Background: a motor's power lead lies along its flat top face, and its cores drop through a slot. This part covers the place and anchors the lead. x runs from the flange, negative to the rear; z = 0 is the top face.

1. Slot: centre x = −84, 10.2 mm across, 4 mm along.
2. Threads: M2.5 at x = −78.3, y = ±7.5, through a wall about 3 mm thick; screws may enter it by 3.5 mm at most.
3. Rubber pad on the face: 22.5 x 20 mm, x = −87 to −64.5, 1.5 mm thick; squeeze it by about a quarter. Under the ring (5) it has a bed 0.7 mm deep.
4. Lead: 8 mm, leaving forward at z = 5.7, through a rubber grommet with a 2.2 mm flange and a nose for a 9.8 mm opening.
5. A ring 9.8 mm across is crimped on the jacket from x = −69.5 to −73.5. Hold it against 50 N of pull, and against push.
6. Room: x behind to −89, y within ±14, height 16 mm.
7. Oil and water splashes, motor heat; 20,000 a year.

A moulded cap in PBT-GF30 V0 combines cover, clamp and anchor, so the lead needs no separate gland.

The box is 24.5 x 22 mm and 12.8 mm high, with 2.2 mm walls at the lead. Its rim stands on the motor, and a ledge 1.15 mm up squeezes the pad by 23 %. The rim sets that squeeze, whatever the screws' torque.

Behind the grommet hangs a fork with an 8.1 mm opening. The jacket passes, but the 9.8 mm ring doesn't. Its upper half alone bears on about 12 mm², so 50 N gives 4 MPa. A stop with a 6.4 mm opening behind the ring takes push and lets the cores through.

The screw seats lie 8.4 mm up in open notches. With a 0.5 mm washer, a 12 mm screw enters the wall by 3.1 mm. Sides have 2 degrees of draft. The lead's face has 3, because the mould shuts off there to form the arch.

The part in CadQuery (millimetres):

```python
"""Power box."""

import math
import cadquery as cq

CLEAR = {2: 2.4, 2.5: 2.9, 3: 3.4}
BOX_WALL, BOX_RIM, BOX_TOP, BOX_DRAFT, BOX_EDGE_R, BOX_CORNER_R = 2.2, 0.9, 1.6, 2, 0.6, 1.2
BOX_BOSS_D, BOX_NOTCH = 5.2, 6.4
EXIT_DRAFT = 3  # of the face with the lead's arch, where the mould's core shuts on its cavity
PAD_T, PAD_GAP = 1.5, 1.15  # squeezed 23 %, and 11 % with a thin pad in a deep box
POWER_BOX_X, POWER_BOX_W, POWER_BOX_H = (-88, -63.5), 22, 12.8
POWER_SCREWS = [(-78.3, -7.5), (-78.3, 7.5)]
POWER_SCREW_Z = 8.4
POWER_D = 8
POWER_Z = 5.7
POWER_ARCH = 9.8
POWER_RING = (9.8, 4)
POWER_STOP_ARCH = 6.4
GROMMET_T = 2.4
FORK_T = 1.3
STOP_T = 1.1
ANCHOR_PLAY = 0.1
RIB_DRAFT = 0.5
RING_X = -(BOX_WALL + GROMMET_T + FORK_T + ANCHOR_PLAY)  # the ring's front, from the box's face


def tan(angle):
    return math.tan(math.radians(angle))


def rounded_block(center, length, width, radius, height, taper=0):
    profile = cq.Sketch().rect(length, width).vertices().fillet(radius)
    return cq.Workplane("XY", origin=center).placeSketch(profile).extrude(height, taper=taper)


def box_inset(inset, height, taper=0):
    x0, x1 = POWER_BOX_X
    return rounded_block(((x0 + x1) / 2, 0, 0), x1 - x0 - 2 * inset, POWER_BOX_W - 2 * inset, 0.6, height, taper)


def arch(x, z, width, depth):
    """An opening across x: round over z, and open below. x is from the box's face, and the depth goes inward."""
    foot = width / 2 + z * tan(1)
    return (
        cq.Workplane("YZ", origin=(POWER_BOX_X[1] + x, 0, 0))
        .moveTo(-foot, 0)
        .lineTo(foot, 0)
        .lineTo(width / 2, z)
        .threePointArc((0, z + width / 2), (-width / 2, z))
        .close()
        .extrude(-depth)
    )


def screw_notch(screw, way, width, z, taper):
    """The seat of a screw's head: round behind the screw, and open toward the way."""
    center = (screw[0], screw[1] + way * width, z)
    return rounded_block(center, width, 3 * width, width / 2 - 0.2, POWER_BOX_H, taper)


def box_skin():
    """Its sides lean by the usual draft, and the face that the lead leaves leans further."""
    (x0, x1), y, h = POWER_BOX_X, POWER_BOX_W / 2, POWER_BOX_H
    lean = h * tan(BOX_DRAFT)
    across = (
        cq.Workplane("YZ")
        .polyline([(-y, 0), (y, 0), (y - lean, h), (-y + lean, h)])
        .close()
        .extrude(2 * x0)
    )
    return (
        cq.Workplane("XZ")
        .polyline([(x0, 0), (x1, 0), (x1 - h * tan(EXIT_DRAFT), h), (x0 + lean, h)])
        .close()
        .extrude(POWER_BOX_W, both=True)
        .intersect(across)
        .edges("not #Z")
        .fillet(BOX_CORNER_R)
        .faces(">Z")
        .edges()
        .fillet(BOX_EDGE_R)
    )


def anchor_rib(x, thick, width):
    """Fork or stop about the crimp ring; it hangs from the roof and ends over the pad."""
    middle = POWER_BOX_X[1] + x - thick / 2
    low = (thick - 0.1) / 2
    high = low + POWER_BOX_H * tan(RIB_DRAFT)
    top = PAD_T + POWER_BOX_H
    return (
        cq.Workplane("XZ")
        .polyline([(middle - low, PAD_T), (middle + low, PAD_T), (middle + high, top), (middle - high, top)])
        .close()
        .extrude(POWER_BOX_W / 2, both=True)
        .cut(arch(x + 0.2, POWER_Z, width, thick + 0.4))
    )


POWER_WAYS = [-1, 1]  # along y

fork = anchor_rib(RING_X + ANCHOR_PLAY + FORK_T, FORK_T, POWER_D + ANCHOR_PLAY)
stop = anchor_rib(RING_X - POWER_RING[1] - ANCHOR_PLAY, STOP_T, POWER_STOP_ARCH)

# A cap whose rim stands on the motor, and whose ledge and screw bosses squeeze the pad.
room = box_inset(BOX_WALL, POWER_BOX_H - BOX_TOP, BOX_DRAFT)
for screw, way in zip(POWER_SCREWS, POWER_WAYS):
    room = room.cut(screw_notch(screw, way, BOX_NOTCH + 2, POWER_SCREW_Z - BOX_TOP, -1))
    room = room.cut(screw_notch(screw, way, BOX_BOSS_D, 0, -0.6))
room = (
    room.union(arch(RING_X, POWER_Z, POWER_RING[0] + 2 * ANCHOR_PLAY, POWER_RING[1] + 2 * ANCHOR_PLAY))
    .cut(fork)
    .cut(stop)
    .union(box_inset(BOX_RIM, PAD_GAP))
)

box = box_skin().cut(room)
for screw, way in zip(POWER_SCREWS, POWER_WAYS):
    box = box.cut(screw_notch(screw, way, BOX_NOTCH, POWER_SCREW_Z, -BOX_DRAFT))
    box = box.cut(
        cq.Workplane(
            obj=cq.Solid.makeCone(CLEAR[2.5] / 2 + 0.1, CLEAR[2.5] / 2 - 0.05, POWER_SCREW_Z, pnt=cq.Vector(*screw, 0))
        )
    )

result = box.cut(arch(0, POWER_Z, POWER_ARCH, BOX_WALL + 0.6))
```
